Wanted: the wheel that parts copper, aluminium and thin stainless tube in a hand cutter, by rolling round it under up to 1,250 N.

Distances are from the wheel's axis with the tool fully shut.
- The near side of a 4 mm tube is 13.85 mm ahead. Its 0.8 mm wall must be parted.
- Two 15 mm rollers have their centres 21.55 mm ahead and 7.6 mm to each side. The edge must not touch them.
- Larger tubes have walls up to 2 mm.
- The wheel turns on a needle bearing 9 mm outside and 9 mm wide, pressed in.
- It sits between cheeks 11.2 ± 0.22 mm apart and must never be pinched.
- The cheeks are joined by side walls, from 6.1 to 7.5 mm to each side of the axis. The wheel passes through these in a slot 8.8 mm wide.
- Beyond 7.5 mm from the axis it passes through a slit 4.1 mm wide and 30.8 mm across.

It is a wear part. The first tools need 50,000 a year.

The diameter follows from the shut position. At 30 mm the edge goes 15 - 13.85 = 1.15 mm into a 4 mm tube and stays 0.35 mm short of the rollers.

Bearing steel 100Cr6 at 60 HRC holds an edge against stainless. The wheel is turned with stock, hardened, then ground on bore, collars and bevels. The bevels run from 22 to 30 mm across, an included angle of 35°, and are 4 mm deep, so a 2 mm wall never meets the full 2.6 mm web.

The hub is 13 mm across and stays inside the slit's 7.5 mm limit. It reaches into the side walls' 8.8 mm slot, so it is 7.2 mm thick. The step outside it is 3.4 mm thick, for the 4.1 mm slit. Narrow collars run between the cheeks at 10.85 mm overall: 0.35 mm of play, and still 0.13 mm in the tightest fork. At 11.5 mm across they clear the side walls by 0.35 mm. The 8.99 mm bore grips the bearing, with a lead-in at one end.

The model, in OpenSCAD:

```openscad
// Cutting wheel.

$fn = 96;

WHEEL_D = 30;
BEVEL_D = 22;
WHEEL_T = 2.6;
EDGE_T = 0.06;
STEP_D = 17;
STEP_T = 3.4;
HUB_D = 13;
HUB_T = 7.2;
COLLAR_D = 11.5;
COLLAR_CHAMFER = 0.5;
WHEEL_PLAY = 0.35;  // the collars run between the cheeks as folded, with more play than these scatter
WHEEL_BORE = 8.99;
LEAD_IN = 0.25;
SLIDE_H = 14;
SKIM = 0.1;
SHEET = 1.5;
FOLDED_H = SLIDE_H + 2 * SKIM;
FORK_GAP = FOLDED_H - 2 * SHEET;
WHEEL_W = FORK_GAP - WHEEL_PLAY;

// One side of the wheel as [radius, z]: collar, hub, step, web and bevel.
function wheel_side() =
    let (hub = HUB_T / 2, step = STEP_T / 2, web = WHEEL_T / 2)
    [
        [COLLAR_D / 2 - COLLAR_CHAMFER, WHEEL_W / 2],
        [COLLAR_D / 2, WHEEL_W / 2 - COLLAR_CHAMFER],
        [COLLAR_D / 2, hub + 0.5],
        [HUB_D / 2, hub],
        [HUB_D / 2, step + 0.4],
        [HUB_D / 2 + 0.4, step],
        [STEP_D / 2 - 0.3, step],
        [STEP_D / 2 + 0.4, web],
        [BEVEL_D / 2, web],
        [WHEEL_D / 2, EDGE_T / 2]
    ];

module wheel() {
    side = wheel_side();
    rotate_extrude()
        polygon(concat(
            // lead-in at the top of the bore
            [[WHEEL_BORE / 2, WHEEL_W / 2 - LEAD_IN],
             [WHEEL_BORE / 2 + LEAD_IN, WHEEL_W / 2]],
            side,
            [for (i = [len(side) - 1 : -1 : 0]) [side[i][0], -side[i][1]]],
            [[WHEEL_BORE / 2, -WHEEL_W / 2]]
        ));
}

wheel();
```
